A carrier's front axle is a beam of two upright plates; this part is the rear one and also closes the underside. The front plate stands 68 mm ahead of this one. From the swing pivot's axis, which runs fore and aft: the front plate is 460 mm wide, ends 62 mm below, and has a scoop in its top edge whose floor is 130 mm wide and 26 mm above. A 28 mm pivot tube passes through. Between the plates, and welded to both, stand a stop plate over the tube, 116 mm wide with its ridge 24 mm above the axis, and at each end a kingpin fork, from 200 mm out and from 34 mm below the axis to 26 mm above. Two steering servos stand between the plates, undersides 54 mm below the axis, and their leads leave rearward about 50 mm off centre. Steering arms and their bolts sweep past the upper corners, outboard of 206 mm and from 3 mm below the axis. Motor leads cross below the outer ends, 49 mm below the axis, and are clipped at 140 mm out, 35 mm below. Motor plugs behind the plate, 34 mm out and 32 mm below, must be drawn off forward. One wheel, 346 mm out, may bring 795 N. Mud and water must drain. Build rate: 300 a year.

Two separate plates would be tied only at a few points. Folding this one forward into a floor ties them along 202 mm of fold, in lands of 80, 42 and 80 mm between the windows, and makes a channel, without a third piece. I choose 3 mm S355, laser cut, with one bend of 6 mm inside radius.

The floor's underside is 59 mm below the axis. That leaves 2 mm under the servos and a 3 mm step up from the front plate's edge, where the weld goes. It is 316 mm wide at the fold and widens to 424 mm at the front plate.

The outer corners are notched: 24 × 30 mm above for the steering arms, and 72 mm wide below for the motor leads. Two windows, 21 to 78 mm off centre, pass the servo leads and give room to draw the plugs. They run round the fold and 16 mm into the floor, so water and mud fall out at the fold. A 5.5 mm hole on each side takes the lead's clip.

The model, in CadQuery:

```python
"""Beam back. Its floor is folded forward under the servos and welded to the front plate from below. The two make a channel, which takes a knock on a wheel.
The height constants count from the ground; the solid's origin lies on the pivot's axis, in this plate's front face, with x forward and z up."""

import cadquery as cq

SIDES = (1, -1)
TYRE_D = 270
AXLE_Z = TYRE_D / 2
PIVOT_Z = 184
CLEAR = {3: 3.4, 5: 5.5, 6: 6.6, 8: 9, 12: 12.4}
EDGE_BREAK = 0.3  # brushed onto the outer sheets that are too long for the tumbler
TUBE_D = 28
BEAM_W = 460
BEAM_Z0 = 122
SCOOP_FLOOR_W = 130
SCOOP_Z = 210
BEAM_GAP = 68  # between the plates
BACK_TOP, BACK_T, ARM_NOTCH, LEAD_NOTCH = 204, 3, (24, 30), (72, 22)
BEAM_FLOOR_Z, BEAM_FLOOR_BEND, BEAM_DRAIN = 125, 6, 16  # the back plate's folded floor: its underside, and how far the windows reach into it
BEAM_FOLD_Y, BEAM_FLOOR_Y = BEAM_W / 2 - LEAD_NOTCH[0], 212  # it widens from the fold until it ends under the forks
BACK_WINDOW_Y0, BACK_WINDOW_Y1, BACK_WINDOW_R = 21, 78, 8
CLIP_Y = 140
CLIP_DROP = 14

brushed = True

floor, fold = BEAM_FLOOR_Z - PIVOT_Z, BEAM_FLOOR_Z + BACK_T + BEAM_FLOOR_BEND + 1
bend_z = floor + BACK_T + BEAM_FLOOR_BEND  # where the bend meets the upright sheet

plate = (
    cq.Workplane("YZ")
    .center(0, (fold + BACK_TOP) / 2 - PIVOT_Z)
    .rect(BEAM_W, BACK_TOP - fold)
    .extrude(-BACK_T)
)

# level with the front plate's scoop
foot, brow = SCOOP_FLOOR_W / 2 + 12, SCOOP_FLOOR_W / 2 + 4
scoop = (
    cq.Workplane("YZ")
    .polyline([
        (foot, BACK_TOP - PIVOT_Z),
        (brow, SCOOP_Z - PIVOT_Z),
        (-brow, SCOOP_Z - PIVOT_Z),
        (-foot, BACK_TOP - PIVOT_Z),
    ])
    .close()
    .extrude(-BACK_T)
    .edges("|X").edges(">Z")
    .fillet(4)
)
plate = plate.union(scoop)

for z, (width, high) in ((BACK_TOP, ARM_NOTCH), (BEAM_Z0, LEAD_NOTCH)):  # the steering arms swing above, the motor leads pass below
    notches = (
        cq.Workplane("YZ")
        .pushPoints([(s * BEAM_W / 2, z - PIVOT_Z) for s in SIDES])
        .rect(2 * width, 2 * high)
        .extrude(-BACK_T)
        .edges("|X")
        .fillet(8)
    )
    plate = plate.cut(notches)

folded = (
    cq.Workplane("XZ")
    .moveTo(-BACK_T, fold - PIVOT_Z)
    .lineTo(-BACK_T, bend_z)
    .tangentArcPoint((BEAM_FLOOR_BEND, floor), relative=False)
    .lineTo(BEAM_GAP, floor)
    .lineTo(BEAM_GAP, floor + BACK_T)
    .lineTo(BEAM_FLOOR_BEND, floor + BACK_T)
    .tangentArcPoint((0, bend_z), relative=False)
    .lineTo(0, fold - PIVOT_Z)
    .close()
    .extrude(BEAM_FOLD_Y, both=True)
)
plate = plate.union(folded)

wing = [(BEAM_DRAIN, BEAM_FOLD_Y), (BEAM_GAP, BEAM_FOLD_Y), (BEAM_GAP, BEAM_FLOOR_Y), (BEAM_GAP - 2 * BACK_T, BEAM_FLOOR_Y)]
for s in SIDES:
    plate = plate.union(
        cq.Workplane("XY", origin=(0, 0, floor))
        .polyline([(x, s * y) for x, y in wing])
        .close()
        .extrude(BACK_T)
    )

y0, y1, r = BACK_WINDOW_Y0, BACK_WINDOW_Y1, BACK_WINDOW_R
window = (
    cq.Workplane("YZ")
    .polyline([(y0, floor), (y1, floor), (y1, -20), (52, -12), (52, 11), (y0, 11)])  # a way for the servo's lead, and room to draw the motor's plug
    .close()
    .extrude(-BACK_T)
    .edges("|X and (not <Z)")
    .fillet(r)
)
plate = plate.cut(window).cut(window.mirror("XZ"))

drains = (
    cq.Workplane("XY", origin=(0, 0, floor))
    .pushPoints([(0, s * (y0 + y1) / 2) for s in SIDES])
    .rect(2 * BEAM_DRAIN, y1 - y0)  # the windows run round the fold, and let water and mud out
    .extrude(fold - BEAM_FLOOR_Z)
    .edges("|Z")
    .fillet(r)
)
plate = plate.cut(drains)


def is_cut_edge(edge):
    """Whether the cut meets a face of the sheet here: not across its thickness, nor where the bend runs out."""
    c = edge.Center()
    return abs(edge.Length() - BACK_T) > 1e-3 and abs(c.z - bend_z) > 1e-3 and abs(c.x - BEAM_FLOOR_BEND) > 1e-3


if brushed:
    plate = plate.edges().filter(is_cut_edge).chamfer(EDGE_BREAK)

# the round holes keep their sharp edges
holes = (
    cq.Workplane("YZ")
    .circle(TUBE_D / 2 + 0.1)
    .pushPoints([(s * CLIP_Y, AXLE_Z + CLIP_DROP - PIVOT_Z) for s in SIDES])
    .circle(CLEAR[5] / 2)
    .extrude(-BACK_T)
)
result = plate.cut(holes)
```
